Main body of a small servo, between a top case and a cover. Datum: cover's underside and centre lines; (x,y), z in mm.
- Tray cut-out 42×20.5; seams at z2.6 and z23.5.
- Motor Ø17×17 at (0,−9.2), face z18.5, nose Ø5, screws M1.6 at x±6; pinion Ø4.4 up to z21.4; two wires to the board.
- Gear pins Ø1.5: (0,−0.8) from z19, (0,−9.8) from z22.3; gears bear at z21.5 and z23.8. Lowest wheel Ø13.6, on the first pin, from z20.1.
- Bearing bore Ø6 at (0,10), z28.5–31, 65 N sideways.
- Potentiometer below it: Ø13, face z18.5, bush Ø4×5, shaft Ø3; ear screws Ø2 at (±6.3,4), z13.7.
- Board top z8, 16.8 wide, y1.4–18.9.
- Top case: dowels Ø1.8×2.5 at (±7.6,3.7) on ribs 2 wide that cross the side rebates, 0.85 skirt, rebates 1.2 deep, 28.2 long (sides) and 8.2 (ends).
- Cover tongues reach x±8.7, y−19.2.
- Screws Ø2 at (±7.1,±17.6).
- Grommet neck 5.3×3.3, squeezed to 2.8, across the lower seam, +y end.
- 20,000 yearly.

Everything here hangs on the positions of four axes, so one moulding holds them all. Glass-filled polyamide is stiff enough for thin walls. A 1.3 mm deck divides it: motor and electronics bays are cored from below, the gear tub from above, with no slides.

The second pin stands only 0.6 mm from the motor's axis, right above the pinion. It can't reach the deck, so a hood over the pinion carries it and opens toward the lowest wheel. The hood's straight 5.02 bore also centres the motor's nose.

The bearing sits on a hollow post that lets the potentiometer's shaft through. Pushed sideways 10 mm above the deck, a bare post would lean and open the mesh, so ribs brace it to three walls; the fourth side stays free for gears. Pin seats are 0.01 mm under size. The long screw holes are cored from both ends, which halves the core pins. Tongues 1 mm high cover about half of the upper seam.

The part in CadQuery (millimetres):

```python
"""Middle case."""

from math import copysign, radians, sqrt, tan
import cadquery as cq

CASE_W = 20
CASE_L = 41
LOWER_SEAM, UPPER_SEAM = 2.6, 23.5
CORNER_R = 0.5
SEAM_BREAK = 0.15
DRAFT = 0.6
SLOPE = tan(radians(DRAFT))
WALL = 1.3
ROOM_R = 0.7
ROOT_R = 0.3
BAY_WALL = 1.2
SOCKET_WALL = 0.9
SKIRT, TONGUE, TONGUE_H, SEAM_PLAY = 0.85, 0.85, 1, 0.1
SIDE_TONGUE, END_TONGUE = 28, 8  # lengths
LEAD_IN, FINE_LEAD_IN = 0.3, 0.15
DOWEL_X = 7.6
DOWEL_Y = 3.7
DOWEL_D = 1.8
DOWEL_RIB_T = 2
DOWEL_BOSS_D = 3.4
PUSH_FIT = 0.02  # interference on the diameter of the lower bearing's seat
PIN_FIT = 0.01  # interference on the diameter of the gear pins' lower seats
SCREW_X = 7.1
SCREW_Y = 17.6
SCREW_PILOT = 1.6
SCREW_CLEAR = 2.2
COLUMN_R = 2.2
STAGES = [(0.3, 12, 44), (0.3, 12, 48), (0.45, 10, 30), (0.6, 10, 26)]
TOOTH_FORMS = [(20, 0.35, 0.06), (20, 0.35, 0.05), (25, 0.2, 0.05), (25, 0.2, 0.08)]
CENTRES = [module * (pinion + wheel) / 2 for module, pinion, wheel in STAGES]
OUTPUT_Y = 10
CENTRE_PIN_Y = OUTPUT_Y - CENTRES[3]
END_PIN_Y = CENTRE_PIN_Y - CENTRES[2]
MOTOR_Y = CENTRE_PIN_Y - CENTRES[0]
DECK_Z = 18.5
DECK_TOP = DECK_Z + WALL
OUTPUT_Z = 28.5
END_FLOAT = 0.2
HOOD_D, HOOD_CEILING, HOOD_TOP, HOOD_MOUTH = 7.2, 21.7, 22.5, 0.6
PIN_D = 1.5
PIN_BOSS_D = 3.4
HUB_RECESS_D = 3.9
CENTRE_PIN_Z = 19
CENTRE_BOSS_TOP = 21.5
END_PIN_Z = 22.3
END_BOSS_TOP = 23.8
BEARING_BORE = 6
BEARING_W = 2.5
POST_D, POST_END_D, POST_BORE, POST_RIB_T, POST_RIB_TOP = 6.6, 5.6, 3.5, 1.1, 27.4
RUNNING_GAP = 0.3
MOTOR_NOSE_D = 5
MOTOR_SCREW_X = 6
MOTOR_SCREW_CLEAR = 1.8
NOSE_PLAY, SOCKET_D, WIRE_NOTCH_W, WIRE_NOTCH_H = 0.02, 17.6, 9, 2.4
POT_H = 6
POT_PLATE = 1.2
POT_BUSH_D = 4
POT_BUSH_L = 5
POT_EAR_X, POT_EAR_Y, POT_EAR_D, POT_SCREW_L = 6.3, 4, 4, 6
POT_BACK = DECK_Z - POT_H
BOARD_T = 1
BOARD_Z = 7
LEDGE_YS, LEDGE_T, LEDGE_X = (7.6, 13.2), 1.1, 7.5
NOTCH_W = 5.3
NOTCH_H = 2.8
SIDES = (-1, 1)
SCREW_PLACES = [(i * SCREW_X, j * SCREW_Y) for j in SIDES for i in SIDES]
DOWEL_PLACES = [(i * DOWEL_X, DOWEL_Y) for i in SIDES]
MOTOR_SCREW_PLACES = [(i * MOTOR_SCREW_X, MOTOR_Y) for i in SIDES]
POT_SCREW_PLACES = [(i * POT_EAR_X, POT_EAR_Y) for i in SIDES]


def level(z):
    return cq.Workplane("XY", origin=(0, 0, z))


def drawn_in(z):
    """How far the draft has drawn the case's walls in at height z."""
    return abs(z - LOWER_SEAM) * SLOPE


def case_room(z, inset, off=0.0):
    """The room inside the walls at height z, between the four screw columns, or a line that runs off inside it."""
    side, end = (size / 2 - drawn_in(z) - inset - off for size in (CASE_W, CASE_L))
    column_r = COLUMN_R + off
    outer = ">X or <X or >Y or <Y"
    return (
        cq.Sketch()
        .rect(2 * (SCREW_X - column_r), 2 * end)
        .rect(2 * side, 2 * (SCREW_Y - column_r))
        .clean()
        .vertices(f"not ({outer})")
        .fillet(column_r)
        .reset()
        .vertices(outer)
        .fillet(ROOM_R - off)
        .reset()
    )


def pocket(outline, mouth, floor):
    """The room that a core leaves behind its mouth: drafted, and rounded at its floor."""
    bottom = outline(abs(floor - mouth) * SLOPE).moved(cq.Location((0, 0, floor - mouth)))
    room = level(mouth).placeSketch(outline(0.0), bottom).loft(ruled=True)
    return room.faces(">Z" if floor > mouth else "<Z").edges().fillet(ROOT_R)


def turned(*corners):
    """A solid of revolution about z from the corners (radius, z) of its section."""
    return cq.Workplane("XZ").polyline(corners).close().revolve(360, (0, 0), (0, 1))


def cored_hole(d, mouth, floor, lead_in=LEAD_IN, slope=0.0):
    """A hole with a lead-in at its mouth; it has the diameter d at its floor."""
    r = d / 2 + abs(floor - mouth) * slope
    return turned((0, mouth), (r + lead_in, mouth), (r, mouth + copysign(lead_in, floor - mouth)), (d / 2, floor), (0, floor))


def post(d, root, tip, root_r=0.0):
    """A round boss with draft, of diameter d at its tip, and with a radius at its root if one is given."""
    foot = d / 2 + (tip - root) * SLOPE
    section = (
        cq.Workplane("XZ")
        .moveTo(foot + root_r, root)
        .lineTo(0, root)
        .lineTo(0, tip)
        .lineTo(d / 2, tip)
        .lineTo(foot, root + root_r)
    )
    if root_r:
        mid = root_r * (1 - sqrt(0.5))
        section = section.threePointArc((foot + mid, root + mid), (foot + root_r, root))
    return section.close().revolve(360, (0, 0), (0, 1))


def journal(d, root, tip, end_d):
    """A plain round seat without draft, with a lead-in down to end_d at its tip."""
    return turned((0, root), (d / 2, root), (d / 2, tip - LEAD_IN), (end_d / 2, tip), (0, tip))


def motor_bay(off):
    """The mouth of the motor's bay, or a line that runs off inside it."""
    return (
        case_room(LOWER_SEAM, BAY_WALL, off)
        .push([(0, MOTOR_Y + CASE_L / 2)])
        .rect(CASE_W, CASE_L, mode="s")
        .reset()
        .arc((0.0, MOTOR_Y), SOCKET_D / 2 - off, 0.0, 180.0)
        .close()
        .assemble()
        .clean()
    )


def electronics_bay(off):
    """The mouth of the electronics bay, or a line that runs off inside it; a curved wall parts it from the motor."""
    return (
        case_room(LOWER_SEAM, BAY_WALL, off)
        .push([(0, MOTOR_Y - CASE_L / 2)])
        .rect(CASE_W, CASE_L, mode="s")
        .push([(0, MOTOR_Y)])
        .circle(SOCKET_D / 2 + SOCKET_WALL + off, mode="s")
        .reset()
        .vertices("<Y")
        .fillet(ROOM_R - off)
        .reset()
    )


def post_rib(reach):
    """A gusset along x from the bearing post down to the tub's wall."""
    foot, top = POST_RIB_T / 2, POST_RIB_T / 2 - (POST_RIB_TOP - DECK_TOP) * SLOPE
    side = [(0, DECK_TOP), (reach, DECK_TOP), (reach, UPPER_SEAM - LEAD_IN), (POST_D / 2 - LEAD_IN, POST_RIB_TOP), (0, POST_RIB_TOP)]
    section = [(-foot, DECK_TOP), (foot, DECK_TOP), (top, POST_RIB_TOP), (-top, POST_RIB_TOP)]
    drafted = cq.Workplane("YZ").polyline(section).close().extrude(reach)
    return cq.Workplane("XZ").polyline(side).close().extrude(POST_RIB_T, both=True).intersect(drafted)


ear_z, board_top, wall_x = POT_BACK + POT_PLATE, BOARD_Z + BOARD_T, CASE_W / 2 - WALL / 2
tub_inset = SKIRT + SEAM_PLAY + TONGUE
module, _, teeth = STAGES[0]
first_wheel_r = module * (teeth / 2 + 1 - TOOTH_FORMS[0][1])
case = (
    level(LOWER_SEAM)
    .placeSketch(cq.Sketch().rect(CASE_W, CASE_L).vertices().fillet(CORNER_R).reset())
    .extrude(UPPER_SEAM - LOWER_SEAM, taper=DRAFT)
    .faces("<Z or >Z")
    .edges()
    .chamfer(SEAM_BREAK)
)

# Motor bay and electronics bay under the deck, with notches for the motor's wires and the grommet
for bay in (motor_bay, electronics_bay):
    case = case.cut(pocket(bay, LOWER_SEAM, DECK_Z))
wire_notch = cq.Workplane("XY", origin=(0, MOTOR_Y + SOCKET_D / 2, LOWER_SEAM)).box(
    WIRE_NOTCH_W, WIRE_NOTCH_W, WIRE_NOTCH_H, centered=(True, True, False)
)
grommet_notch = cq.Workplane("XY", origin=(0, CASE_L / 2, LOWER_SEAM)).box(NOTCH_W, 4 * WALL, NOTCH_H)
case = case.cut(wire_notch).cut(grommet_notch)

# Bosses for the potentiometer's ears, and ledges for the board
ears = (
    level(DECK_Z)
    .moveTo(wall_x, POT_EAR_Y + POT_EAR_D / 2)
    .lineTo(POT_EAR_X, POT_EAR_Y + POT_EAR_D / 2)
    .threePointArc((POT_EAR_X - POT_EAR_D / 2, POT_EAR_Y), (POT_EAR_X, POT_EAR_Y - POT_EAR_D / 2))
    .lineTo(wall_x, POT_EAR_Y - POT_EAR_D / 2)
    .close()
    .extrude(ear_z - DECK_Z, taper=DRAFT)
    .mirror("YZ", union=True)
)
case = case.union(ears)
for x, y in POT_SCREW_PLACES:
    case = case.cut(cored_hole(SCREW_PILOT, ear_z, POT_BACK + POT_SCREW_L + 0.5, slope=SLOPE).translate((x, y, 0)))
ledges = (
    level(DECK_Z)
    .pushPoints([(i * (LEDGE_X + wall_x) / 2, y) for y in LEDGE_YS for i in SIDES])
    .rect(wall_x - LEDGE_X, LEDGE_T)
    .extrude(board_top - DECK_Z, taper=DRAFT)
)
case = case.union(ledges)

# Gear tub above the deck, with tongues that shut the seam against dust
off = drawn_in(UPPER_SEAM) + SKIRT + SEAM_PLAY
side_tongues = level(UPPER_SEAM).rarray(CASE_W - 2 * off - TONGUE, 1, 2, 1).rect(TONGUE, SIDE_TONGUE).extrude(TONGUE_H)
end_tongues = level(UPPER_SEAM).rarray(1, CASE_L - 2 * off - TONGUE, 1, 2).rect(END_TONGUE, TONGUE).extrude(TONGUE_H)
dowel_gap = level(UPPER_SEAM).center(0, DOWEL_Y).rect(CASE_W, DOWEL_RIB_T + 2 * RUNNING_GAP).extrude(TONGUE_H)
tongues = side_tongues.cut(dowel_gap).union(end_tongues).faces(">Z").edges().chamfer(SEAM_BREAK)
case = case.union(tongues)
case = case.cut(pocket(lambda inside: case_room(UPPER_SEAM, tub_inset, inside), UPPER_SEAM, DECK_TOP))

# Sockets for the top case's dowels
for x, y in DOWEL_PLACES:
    case = case.union(post(DOWEL_BOSS_D, DECK_TOP, UPPER_SEAM).translate((x, y, 0)))
    case = case.cut(cored_hole(DOWEL_D, UPPER_SEAM, DECK_TOP, FINE_LEAD_IN).translate((x, y, 0)))

# Hood over the motor pinion, open toward the first gear; it carries the end pin, and its straight bore centres the motor's nose
hood = (
    cq.Sketch()
    .push([(0, MOTOR_Y)])
    .circle(HOOD_D / 2)
    .push([(0, CENTRE_PIN_Y)])
    .circle(first_wheel_r + RUNNING_GAP, mode="s")
    .push([(0, MOTOR_Y + HOOD_MOUTH + CASE_W / 2)])
    .rect(CASE_W, CASE_W, mode="s")
    .push([(0, END_PIN_Y)])
    .circle(HUB_RECESS_D / 2)
    .reset()
    .clean()
)
case = case.union(level(DECK_TOP).placeSketch(hood).extrude(HOOD_TOP - DECK_TOP, taper=DRAFT))
case = case.cut(cored_hole(MOTOR_NOSE_D + NOSE_PLAY, DECK_Z, HOOD_CEILING).translate((0, MOTOR_Y, 0)))
case = case.cut(level(DECK_Z).pushPoints(MOTOR_SCREW_PLACES).circle(MOTOR_SCREW_CLEAR / 2).extrude(WALL))

# Seats that the gear pins are pressed into, down to the floor
for y, root, top, floor in ((CENTRE_PIN_Y, DECK_TOP, CENTRE_BOSS_TOP, CENTRE_PIN_Z), (END_PIN_Y, HOOD_TOP, END_BOSS_TOP, END_PIN_Z)):
    case = case.union(post(PIN_BOSS_D, root, top).translate((0, y, 0)))
    case = case.cut(cored_hole(PIN_D - PIN_FIT, top, floor, FINE_LEAD_IN).translate((0, y, 0)))

# Hollow post for the lower bearing, braced to three walls; the potentiometer's bush centres in its straight lower bore
output = (0, OUTPUT_Y, 0)
case = case.union(post(POST_D, DECK_TOP, OUTPUT_Z, ROOT_R).translate(output))
case = case.union(journal(BEARING_BORE + PUSH_FIT, OUTPUT_Z, OUTPUT_Z + BEARING_W - END_FLOAT, POST_END_D).translate(output))
for turn, reach in ((0, CASE_W / 2), (90, CASE_L / 2 - OUTPUT_Y), (180, CASE_W / 2)):
    case = case.union(post_rib(reach - tub_inset).rotate((0, 0, 0), (0, 0, 1), turn).translate(output))
case = case.cut(cored_hole(POT_BUSH_D, DECK_Z, DECK_Z + POT_BUSH_L + END_FLOAT).translate(output))
case = case.cut(post(POST_BORE, DECK_Z, OUTPUT_Z + BEARING_W).translate(output))

# Screw holes, each cored from both ends
for x, y in SCREW_PLACES:
    for mouth in (LOWER_SEAM, UPPER_SEAM):
        case = case.cut(cored_hole(SCREW_CLEAR, mouth, (LOWER_SEAM + UPPER_SEAM) / 2, FINE_LEAD_IN, SLOPE).translate((x, y, 0)))

result = case
```
